A small pinion shaft in the robot's wrist can creep out of its housing with its ball bearing. Stop that.

The bearing is a 6204 (47 mm outside), and its face is flush with the housing's milled cheek. Touch only the outer ring, from 39 mm diameter outward. The shaft is 27 mm across where it leaves the bearing. Its teeth, 58 mm over the tips, start 3 mm above the cheek, and shaft and bearing go in as one unit before your part. A larger gear is added later. Its centre is 98 mm away, its tip radius is 73 mm, and its underside is 4 mm above the cheek. Two M5 threads lie 35 mm either side of the shaft's centre and 8 mm toward that gear.

Spur teeth give no thrust, so allow 200 N for shocks. It runs in oil. 600 a year.

The teeth are wider than the bearing, so a closed ring could never pass over them. The keeper is a fork that slides in sideways, through the 3 mm gap under the teeth.

Two millimetres of mild steel fit that gap with 1 mm to spare, and pass 2 mm under the larger gear. At 200 N over two screws nothing thicker is needed. It is laser cut flat and zinc plated.

The mouth is 40 mm wide with a nearly round end. It clears the shaft and the inner ring and laps the outer ring by about 3.5 mm on three sides. The open side faces away from the larger gear, and the arms reach 9 mm past the shaft's centre.

The M5 heads sit beside the pinion, 2.6 mm clear of its tips: √(35² + 8²) − 4.25 − 29.

CAD program (CadQuery, mm):

```python
"""Bearing keeper."""

import cadquery as cq


def both_sides(half):
    """An outline from its upper half."""
    return [*half, *[(u, -v, *r) for u, v, *r in reversed(half)]]


CLEAR = {3: 3.4, 4: 4.5, 5: 5.5, 6: 6.6, 8: 9, 10: 11, 12: 13.5, 16: 17.5}
KEEPER = both_sides([(-32, 42, 8), (-1, 42, 5), (9, 20, 2), (-20, 20, 19)])
KEEPER_T = 2
KEEPER_HOLES = [(-8, s * 35) for s in (-1, 1)]

part = cq.Workplane("XY").polyline([(u, v) for u, v, radius in KEEPER]).close().extrude(KEEPER_T)

for u, v, radius in KEEPER:
    corner = cq.selectors.NearestToPointSelector((u, v, KEEPER_T / 2))
    part = part.edges("|Z").edges(corner).fillet(radius)

result = (
    part.faces(">Z")
    .workplane(origin=(0, 0, KEEPER_T))
    .pushPoints(KEEPER_HOLES)
    .hole(CLEAR[5])
)
```
